- Motor shaft of a small rudder actuator. It drives a strain-wave gear with 0.5 N m at 1,000 rpm, in dry air.
- Datum: the end next to the circuit board.
- Ball bearings 10 × 19 × 5, from 0 to 5 and from 24 to 29.
- Magnet ring of a frameless motor: bore 33, 14 long, from 6.5 to 20.5, glued on.
- Wave generator: bore 9, from 30.5 to 42.7, held by two M3 set screws 90° apart.
- A 4 mm rod from the gear's output runs through the middle, at another speed, and carries an encoder magnet beyond the datum end. It may not touch.
- 24 a year.

The rod through the middle makes this a hollow shaft: a 5 mm bore leaves it 0.5 mm all round. The smallest outside, 9 mm at the wave generator, then has a 2 mm wall, or 1.5 mm under the set screws' flats, and 0.5 N m puts less than 6 MPa of shear in it.

I turn it in one piece from 316 stainless. The steel is practically non-magnetic, so it doesn't lead the motor's field to the encoder's magnet.

A drum of 33 mm fills the magnet ring, with a 36 mm rim at one end that sets its position while the glue cures. 12 mm shoulders locate both bearings, whose seats are ground to k5, 0.001 to 0.007 over 10 mm. The program draws them at 10.01, which is 0.003 too large and could take all the play out of a bearing, so they must be ground to the tolerance and not to the model. A separate hub for the drum would save metal but add a fit between rotor and bearings.

Two flats, half a millimetre deep, take the set screws. They carry the torque, and their burrs don't jam the generator's bore.

CAD program (CadQuery, mm):

```python
"""Servo shaft. The datum end lies at z = 44, and z points toward the wave generator."""

import cadquery as cq

TIGHT = 0.005  # as drawn, on the radius of a bearing's seat; k5 allows 0.0005 to 0.0035 at 10 mm
CUP_Z = 108
SPLINE_W = 7.5
CUP_L = 21.3
GENERATOR_HUB = 4.7
SPLINE_Z = CUP_Z - CUP_L
SERVO_WEB = 68
SERVO_STACK_Z = 62.5
SERVO_STACK = 10
SERVO_END = 44

hub, rotor, seat = SPLINE_Z - SPLINE_W - GENERATOR_HUB, SERVO_STACK_Z + 2, 5 + TIGHT

shaft = (
    cq.Workplane("XZ")
    .polyline([
        (2.5, SERVO_END),
        (seat - 0.3, SERVO_END),
        (seat, SERVO_END + 0.3),
        (seat, SERVO_END + 5),
        (6, SERVO_END + 5),
        (6, rotor - SERVO_STACK - 4),
        (16.48 - 0.4, rotor - SERVO_STACK - 4),
        (16.48, rotor - SERVO_STACK - 4 + 0.4),
        (16.48, rotor),
        (18, rotor),
        (18, rotor + 1.5),
        (6, rotor + 1.5),
        (6, SERVO_WEB),
        (seat, SERVO_WEB),
        (seat, hub),
        (4.49, hub),
        (4.49, SPLINE_Z - 0.3),
        (4.49 - 0.3, SPLINE_Z),
        (2.5, SPLINE_Z),
    ])
    .close()
    .revolve(360, (0, 0), (0, 1))
)

# flats for the wave generator's set screws
flats = (
    cq.Workplane("XY", origin=(0, 0, hub))
    .pushPoints([(4 + 2, 0)])
    .box(4, 10, 20, centered=(True, True, False))
)
shaft = shaft.cut(flats).cut(flats.rotate((0, 0, 0), (0, 0, 1), 90))

result = shaft
```
